- One half of a split clamp that grips up to four lines side by side in a robot's arm, so that slack on one side never creeps to the other.
- Lines, measured from the clamp's middle: 12 mm cable at +21, 5 mm cable at +6, 8 mm air hose at -5, 12 mm cable at -21.
- The other half lies opposite and takes the other half of each line. In one place the other half is a second piece of this same part.
- Two M5 screws, 36 mm either side of the middle, draw the halves together. They pass freely through this piece. Their threads are in the other half or, where two of these pieces meet, in a 4 mm steel bracket behind the pair.
- The lines are tugged at every cycle, in oil mist, and must come out with their plugs on. Their jackets must not be cut.
- Five in each robot, 750 a year.

Acetal shrugs off oil and is kind to cable jackets, and at 750 a year laser cutting from 12 mm plate needs no mould. The screw holes are drilled across afterwards, and tumbling rounds the edges of the notches where a jacket would chafe.

Each notch is a half circle 0.5 mm smaller in diameter than its line, so the closed clamp squeezes every line by the same amount, whatever its size. The bar is 88 mm long and 12 mm wide. That leaves 6.25 mm behind the 12 mm cables, at least 5 mm between neighbouring notches, and 6.5 mm from the outer notches to the screw holes.

The 5.5 mm holes lie in the middle of the thickness. So two bars can face each other, with their screw holes in line and every cable still in its lane.

The model, in CadQuery:

```python
"""Clamp bar."""

import cadquery as cq

clear = {3: 3.4, 4: 4.5, 5: 5.5, 6: 6.6, 8: 9, 10: 11, 12: 13.5, 16: 17.5, 20: 22}
harness = {"J2 power": (12, 337.5), "J3 power": (12, 22.5), "J2 encoder": (7, 292.5), "J3 encoder": (7, 67.5), "J4": (12, 247.5), "J5": (12, 112.5), "valve": (5, 202.5), "air": (8, 157.5)}  # diameter, angle in the waist
lanes = {"J4": 21, "valve": 6, "air": -5, "J5": -21}
clamp_t = 12
clamp_bar = (88, 12)
clamp_squeeze = 0.5
clamp_screws = [(36, 0), (-36, 0)]


def clamp_half(length, width):
    """One half of a clamp: it lies on the +Y side of its notches."""
    half = (
        cq.Workplane("XY")
        .box(length, width, clamp_t, centered=(True, False, False))
        .edges("|Z and >Y")
        .fillet(3)
    )
    for name, lane in lanes.items():
        notch = cq.Workplane("XY").center(lane, 0).circle((harness[name][0] - clamp_squeeze) / 2).extrude(clamp_t)
        half = half.cut(notch)
    return half


def clamp_face():
    """The face in which the two halves of a clamp meet, with Z out of the one at +Y."""
    return cq.Plane(origin=(0, 0, clamp_t / 2), xDir=(1, 0, 0), normal=(0, -1, 0))


screw_holes = cq.Workplane(clamp_face()).pushPoints(clamp_screws).circle(clear[5] / 2).extrude(-clamp_bar[1])
bar = clamp_half(*clamp_bar).cut(screw_holes)

result = bar
```
